Four hubs a year pass up to 60 Nm from the last planetary stage of an exoskeleton's gearboxes to its hip and knee links, and carry the leg's side load; they work indoors, in grease on the gear side. Along the axis from the link's face, the link has a 50 mm recess, 2.5 mm deep, and holes for six M6 screws, with two 5 mm dowels midway between screws, on a 36 mm circle; two 50 × 65 × 7 mm bearings start at 2 and 26 mm, their inner rings, with a spacer between them and a 2 mm collar next to the link, to be clamped toward the gears, in a fixed ring that ends at 33 mm. Three 8 mm planet pins stand on a 27 mm radius, their free ends tied by a cheek, with the planets' washers running on a plane at 43.2 mm, and the sun gear's 8 mm journal needs support on the axis.

Making hub and planet carrier one piece saves a joint in the torque's path. It is turned from 7075-T6, with the 50.01 mm journal and the sun bush's 12 mm bore cut in one chucking, so the sun runs true to the bearings.

A 54 mm shoulder at 33 mm stops the far inner ring. The 70 mm flange begins 1 mm further on, clear of the fixed ring. At the other end a 49.9 mm pilot enters the link by 2 mm and stays 0.5 mm off the recess's floor, so the screws can draw the bearings together.

Each planet pin carries 60 / (0.027 × 3) = 740 N, or 12 MPa on average over its 8 mm deep seat. The planet pushes 4.6 mm outside the seat, which without the cheek's help would make 86 MPa at the mouth, under a fifth of 7075-T6's yield strength. The pin holes are reamed together with the cheek's, so three pressed pins line up. The two dowels to the link take 60 / 0.036 = 1.67 kN each. A 25 mm hollow lightens the hub, and the flange has three flats between the pins.

The part in build123d (millimetres):

```python
"""Output hub. The second stage's planet carrier. z runs along the axis toward the gears, and the link's face is at z = -20."""

from math import cos, radians, sin, tan
from build123d import *

LEAD, PIN_LEAD = 0.5, 0.3  # lead-in chamfers of seats and spigots, and of pin holes
ON_END = (Align.CENTER, Align.CENTER, Align.MIN)
PITCH = {2.5: 0.45, 3: 0.5, 4: 0.7, 5: 0.8, 6: 1, 7: 0.75, 8: 1.25, 10: 1.5, 12: 1.75, 14: 2}
TAP_DRILL = {3: 2.5, 4: 3.3, 5: 4.2, 6: 5, 10: 8.5, 14: 12}
DOWEL = 5
DOWEL_SEAT = DOWEL - 0.03


def polar(radius, count, start=0):
    return [(radius * cos(radians(start + k * 360 / count)), radius * sin(radians(start + k * 360 / count))) for k in range(count)]


BEARING_BORE = 50
BEARING_W = 7
BEARING_Z = (-18, 6)
INNER_SHOULDER = 54
LINK_FACE = -20
LINK_PILOT = 2
HUB_END, HUB_FLANGE_D, HUB_FLANGE_Z, HUB_FLAT = LINK_FACE - LINK_PILOT, 70, (14, 23.2), 28
HUB_SCREWS, HUB_DOWELS, HUB_THREAD, DOWEL_DEPTH = polar(18, 6), polar(18, 2, 90), 17, 8
MODULE = 1
SUN_TEETH = 18
PLANET_TEETH = 36
ORBIT = MODULE * (SUN_TEETH + PLANET_TEETH) / 2
PLANET_PIN = 8
PIN_DEPTH = 8
PLANET_PINS = polar(ORBIT, 3)
SUN_BUSH = (12, 16)
SUN_FLANGE_SEAT = (17, 1.7)
SUN_FLANGE_Z = HUB_FLANGE_Z[1] - SUN_FLANGE_SEAT[1]


def face_at(z, up=True):
    """The plane of a face at height z that looks up or down; x and y keep their signs in the points that go with it."""
    return Plane(origin=(0, 0, z), x_dir=(1, 0, 0), z_dir=(0, 0, 1 if up else -1))


def spun(profile):
    """A solid of revolution about z, from (diameter, z) corners."""
    rim = Wire.make_polygon([(d / 2, 0, z) for d, z in profile])
    return Solid.revolve(Face(rim), 360, Axis.Z)


def sink(profile, points, plane):
    """Cuts a round hole of (diameter, depth) steps into the face at each point."""
    tool = spun([(0, 0), *[(d, -depth) for d, depth in profile], *([(0, -profile[-1][1])] if profile[-1][0] else [])])
    under = plane.z_dir.Z < -0.5
    add([plane.location * Pos(x, -y if under else y) * tool for x, y in points], mode=Mode.SUBTRACT)


def point_of(d):
    return d / 2 / tan(radians(59))


def drilled(d, depth, points, plane, lead=0.0, blind=False):
    mouth = [(d + 2 * lead, 0), (d, lead)] if lead else [(d, 0)]
    sink([*mouth, (d, depth), *([(0, depth + point_of(d))] if blind else [])], points, plane)


def tapped(m, depth, points, plane):
    """A blind thread, with its tap drill two pitches deeper."""
    core, end = TAP_DRILL[m], depth + 2 * PITCH[m]
    sink([(m, 0), (m, depth), (core, depth), (core, end), (0, end + point_of(core))], points, plane)


JOURNAL, HUB_PILOT = BEARING_BORE + 0.01, BEARING_BORE - 0.1
HUB_SHOULDER = BEARING_Z[1] + BEARING_W
HUB_PROFILE = [(HUB_PILOT - 1, HUB_END), (HUB_PILOT, HUB_END + LEAD), (HUB_PILOT, BEARING_Z[0] - 1), (JOURNAL, BEARING_Z[0] - 0.5), (JOURNAL, HUB_SHOULDER), (INNER_SHOULDER, HUB_SHOULDER),
               (INNER_SHOULDER, HUB_FLANGE_Z[0]), (HUB_FLANGE_D, HUB_FLANGE_Z[0]), (HUB_FLANGE_D, HUB_FLANGE_Z[1])]
HUB_HOLLOW = (25, 28)
PIN_SEAT = PLANET_PIN - 0.03

with BuildPart() as hub:
    add(spun([(0, HUB_END), *HUB_PROFILE, (0, HUB_FLANGE_Z[1])]))
    with Locations((0, 0, HUB_FLANGE_Z[0])), PolarLocations(HUB_FLAT + 5, 3, 60):
        Box(10, HUB_FLANGE_D, HUB_FLANGE_Z[1] - HUB_FLANGE_Z[0], align=ON_END, mode=Mode.SUBTRACT)
    top, end = face_at(HUB_FLANGE_Z[1]), face_at(HUB_END, up=False)
    drilled(*SUN_FLANGE_SEAT, [(0, 0)], top)
    drilled(SUN_BUSH[0], SUN_FLANGE_Z - HUB_END, [(0, 0)], face_at(SUN_FLANGE_Z), LEAD)
    drilled(*HUB_HOLLOW, [(0, 0)], end)
    drilled(PIN_SEAT, PIN_DEPTH, PLANET_PINS, top, PIN_LEAD)
    tapped(6, HUB_THREAD, HUB_SCREWS, end)
    drilled(DOWEL_SEAT, DOWEL_DEPTH + 1, HUB_DOWELS, end, PIN_LEAD, blind=True)

result = hub.part
```
